On top of a machine frame, cables run in a trough between two parallel beams and need a cover that comes off for service. The beams are 120 mm apart. Cross tubes close the gap from 0 to 100 mm and from 800 to 900 mm behind the front face, all tops level, and each has an M5 thread on the gap's middle line, at 80 and 820 mm. At 700 mm a bundle of cables, 70 mm wide and 25 mm deep, comes up out of the trough and is threaded through with its plugs on; from there it runs back over the cover, along the gap's middle line, to behind the frame. A guide unit stands on the left beam, 20 mm from the gap. Overspray settles here. We build 60 machines a year.

Nothing loads this cover but its own 1.2 kg and the cables that lie on it, so it is a flat sheet: DC01, 1.5 mm, laser cut and powder coated, with no folds.

It measures 140 × 780 mm. That laps 10 mm onto each beam, enough to keep overspray from falling in, and leaves 10 mm to the guide unit. Lengthwise it runs from 60 to 840 mm, 40 mm onto each cross tube, where two 5.5 mm holes meet the threads. Two screws are all that service has to undo; the rear one lies under the cables, which are parted by hand to reach it.

The cables pass a 90 × 70 mm window centred at 700 mm. It is open to the lid's left edge at its full 70 mm, through the 25 mm of sheet that would stand there: closed all round, it would leave the lid hanging on the cables with both screws out. With rubber trim round its edge 103 × 66 mm stay open over the trough, so the bundle lies free and a plug still fits beside it. The trim stops 10 mm short of the lid's edge, or its lower lip would lie on the left beam. The window's inner corners are rounded 10 mm so that the trim follows them, those of its mouth 4 mm to spare the cables, and the outline is broken 0.3 mm.

Beside the bundle the window would leave 103 × 66 − 70 × 25 mm, about 50 cm², where overspray falls in. A pad of closed-cell polyethylene foam, 107 × 70 × 20 mm, fills them. It has a cut-out of 68 × 23 mm for the bundle, 10 mm from its right end, and a slit from there to its left end, so that it goes round the cables from the right. It is pressed in level with the lid's top, and holds because it is 4 mm too large each way for the space between the trim and the left beam's side.

To take the lid off, service undoes the screws, pulls the pad out and raises the lid 5 mm, so that the trim clears the right beam. The lid then slides 105 mm to the right, out from under the cables, and lifts off. It must be held in front of the window or at both ends, because only 25 mm of sheet join its two parts. Held by the rear end alone, the 1.0 kg in front of the window would load that strip with 3.6 Nm, or 390 MPa, and DC01 yields at 280 MPa at most.

The model, in CadQuery:

```python
"""Duct lid."""

import cadquery as cq

CLEAR = {3: 3.4, 4: 4.5, 5: 5.5, 6: 6.6, 8: 9, 10: 11}
EDGE_BREAK = 0.3  # on the cut edges of sheet that a hand meets
WINDOW = (90, 70)
LID_W, LID_Y, LID_SCREW_Y, LID_WINDOW_Y = 140, (60, 840), (80, 820), 700
SHEET = 1.5

# The window is open to the left edge, so that the lid slides out from under the cables; a slit foam pad fills it
window = (
    cq.Workplane("XY")
    .center(WINDOW[0] / 4 - LID_W / 2, LID_WINDOW_Y)
    .rect(WINDOW[0] / 2 + LID_W, WINDOW[1])
    .extrude(SHEET)
    .edges("|Z")
    .fillet(10)
)

lid = (
    cq.Workplane("XY")
    .center(0, sum(LID_Y) / 2)
    .rect(LID_W, LID_Y[1] - LID_Y[0])
    .extrude(SHEET)
    .cut(window)
    .edges("|Z and (<X or >X)")
    .fillet(4)  # the corners of the lid and of the window's mouth
    .faces("|Z")
    .edges()
    .chamfer(EDGE_BREAK)  # the outline, on both sides
    .faces(">Z")
    .workplane(origin=(0, 0, 0))
    .pushPoints([(0, y) for y in LID_SCREW_Y])
    .hole(CLEAR[5])
)

result = lid
```
